- A ring in the stator stack of a turbomolecular pump. It surrounds one row of rotor blades, presses down the stator row below and carries the next.
- Heights are from the lower row's underside; the next row's underside lies at 16 mm.
- Stator rows: two loose halves each, 0.61 mm thick at the edge and 317.6 mm across.
- Support under the lower row: a rim 307 to 318 mm in diameter, standing 3 mm above its shoulder.
- Ring above: a lip of 318.16 mm bore, which hangs 2.5 mm below its own stator row.
- Rotor tips: 304 mm across, at 25,000 rpm.
- Casing: bore 330.12 mm at its narrowest beside this ring.
- Clamp force through the stack: twelve screws at 12 kN, 144 kN in all.
- 3,000 a year, in chlorine and fluorinated gases.
- If the rotor bursts, this ring meets the fragments before the casing does.

Stacked rings add up their errors, so each must centre on the one below and set one height only. The ring is turned from rolled 6061 ring stock, which wastes little metal on the large bore, and nickel plated.

A lip of 318.16 mm bore drops over the 318 mm rim underneath with 0.08 mm a side. It also encloses the two stator halves, so they cannot slide out. The lip ends 0.5 mm above the shoulder. Force then passes only through the stator's edge, and the sheet is truly clamped. The top repeats the same 3 mm step for the next ring.

Inside, 307 mm leaves 1.5 mm round the blade tips. Outside, 328 mm clears the casing by about 1 mm. That gives a 10.5 mm wall, solid metal in the path of fragments.

The narrowest seat, between its broken edges, is 307.8 to 317.2 mm across, or 4,610 mm². The clamp loads it with 144,000 / 4,610 = 31 MPa, which aluminium bears easily.

The part in CadQuery (millimetres):

```python
"""Spacer A."""

import cadquery as cq

WALL_R = 153.5
RIM_R = 159
STACK_R = 164
AXIAL_GAP = 1.5
STEP = 3
LIP_R = RIM_R + 0.08
ROW_HEIGHT = 6
STATOR_HEIGHT = 7
GAUGE = 0.61
EDGE = 0.4

# The ring over the stator row: it presses on the row's rim, and its lip centres on the ring below.
top = STATOR_HEIGHT + AXIAL_GAP + ROW_HEIGHT + AXIAL_GAP
points = [
    (LIP_R, 0.5 - STEP),
    (STACK_R, 0.5 - STEP),
    (STACK_R, top - STEP),
    (RIM_R, top - STEP),
    (RIM_R, top),
    (WALL_R, top),
    (WALL_R, GAUGE),
    (LIP_R, GAUGE),
]


def is_inside_corner(edge):
    """The two corners where the ring steps in, at the rim and at the lip."""
    return WALL_R + 1 < edge.radius() < STACK_R - 1 and 0 < edge.Center().z < top - 1


# Square outside corners are broken by EDGE.
result = (
    cq.Workplane("XZ")
    .polyline(points)
    .close()
    .revolve(360, (0, 0, 0), (0, 1, 0))
    .edges("%CIRCLE")
    .filter(lambda e: not is_inside_corner(e))
    .chamfer(EDGE)
)
```
